A rover's camera head is a horizontal tube that turns on top of a mast. We need the piece between tube and turning spindle, four a year.

Heights count from the piece's own foot. The fixed mast below is 50 mm across and ends 0.5 mm under the foot; inside, a 44 mm lip rises to +2.5 to keep sand out. The spindle's hub is 45 mm across, from +3 to +14, with three radial M3 threads at +7, at 0, 110 and 240° anticlockwise from above; 0° points to the rover's rear, square to the tube. A connector on the hub has a flange 23 mm across and 1.5 mm thick; its body, 11.8 mm across, stands 11 mm high, and its cable goes up into the tube.

The tube is 54 mm across with a 5 mm wall. Its axis crosses at +51.5, and it has a 16 mm cable hole underneath and two M3 threads 17 mm either side along its axis. Someone may push the tube endways with 100 N. The head must come off without opening the tube.

Round below and saddle-shaped above, this piece is turned from 6061 bar at 50 mm, flush with the mast, and the saddle is then cut with a ball mill.

Its skirt has a 45 mm bore, 14 mm deep, that drops over the spindle's hub until the floor rests on it. The skirt also hangs 0.5 mm outside the mast's lip, so sand has to climb to get in. Three countersunk M3 go in from outside, sunk 0.3 mm below the surface. The threads are unevenly spaced, so the head fits one way only, and these three screws release it.

A 24 mm bore passes the connector and cable. The 54 mm saddle bottoms at 24.5 mm. Two M3 screws come up from inside, counterbored to 17.5 mm, so an M3 × 12 passes 7 mm of metal and fills the tube's 5 mm wall.

100 N acting 27 mm above the saddle is 2.7 N m. Tipping about the far edge, 42 mm away, that pulls one screw with 64 N.

The model, in CadQuery:

```python
"""Mast neck."""

from math import cos, radians, sin
import cadquery as cq

TILT_Z = 338


def bolt_circle(d, count, start=45):
    return [(d / 2 * cos(radians(start + 360 * k / count)), d / 2 * sin(radians(start + 360 * k / count))) for k in range(count)]


LEAD = 0.5
CLEAR = {1.6: 1.8, 2: 2.4, 2.5: 2.9, 3: 3.4, 4: 4.5}
SINK = {3: 6.72, 4: 8.96}  # ISO 10642 heads
MAST_D = 50
SEAM_Z = 286
GAP = 0.5
SPINDLE_HUB_D = 45
SPINDLE_HUB_H = 14
NECK_Z, NECK_TOP, NECK_BORE, NECK_SEAT = SEAM_Z + GAP, 326, 24, 17.5
NECK_ANGLES, SADDLE_SCREWS = (0, 110, 240), bolt_circle(34, 2, 90)  # uneven, so that the head goes on one way only
TUBE_D = 54


def radial(r, z, angle):
    """A plane at radius r, facing outwards."""
    c, s = cos(radians(angle)), sin(radians(angle))
    return cq.Plane(origin=(r * c, r * s, z), xDir=(0, 0, 1), normal=(c, s, 0))


SUNK = 0.3  # countersunk heads lie so far under a round face

top = NECK_TOP - NECK_Z
neck = (
    cq.Workplane("XZ")
    .polyline([
        (SPINDLE_HUB_D / 2 + LEAD, 0),
        (MAST_D / 2 - LEAD, 0),
        (MAST_D / 2, LEAD),
        (MAST_D / 2, top),
        (NECK_BORE / 2, top),
        (NECK_BORE / 2, SPINDLE_HUB_H + LEAD),
        (NECK_BORE / 2 + LEAD, SPINDLE_HUB_H),
        (SPINDLE_HUB_D / 2, SPINDLE_HUB_H),
        (SPINDLE_HUB_D / 2, LEAD),
    ])
    .close()
    .revolve(360, (0, 0, 0), (0, 1, 0))
)

# saddle
neck = neck.cut(
    cq.Workplane("XZ", origin=(0, 0, TILT_Z - NECK_Z)).circle(TUBE_D / 2).extrude(MAST_D, both=True)
)
neck = neck.cut(cq.Workplane("XY").pushPoints(SADDLE_SCREWS).circle(CLEAR[3] / 2).extrude(top))
neck = neck.cut(cq.Workplane("XY").pushPoints(SADDLE_SCREWS).circle(6 / 2).extrude(NECK_SEAT))

# the 90 degree countersinks start 1 mm further out, clear of the round face
for angle in NECK_ANGLES:
    mouth = cq.Workplane(radial(MAST_D / 2 - SUNK + 1, SPINDLE_HUB_H / 2, angle))
    neck = (
        neck.copyWorkplane(mouth)
        .pushPoints([(0, 0)])
        .cskHole(CLEAR[3], SINK[3] + 2, 90, depth=4 + 1)
    )

result = neck
```
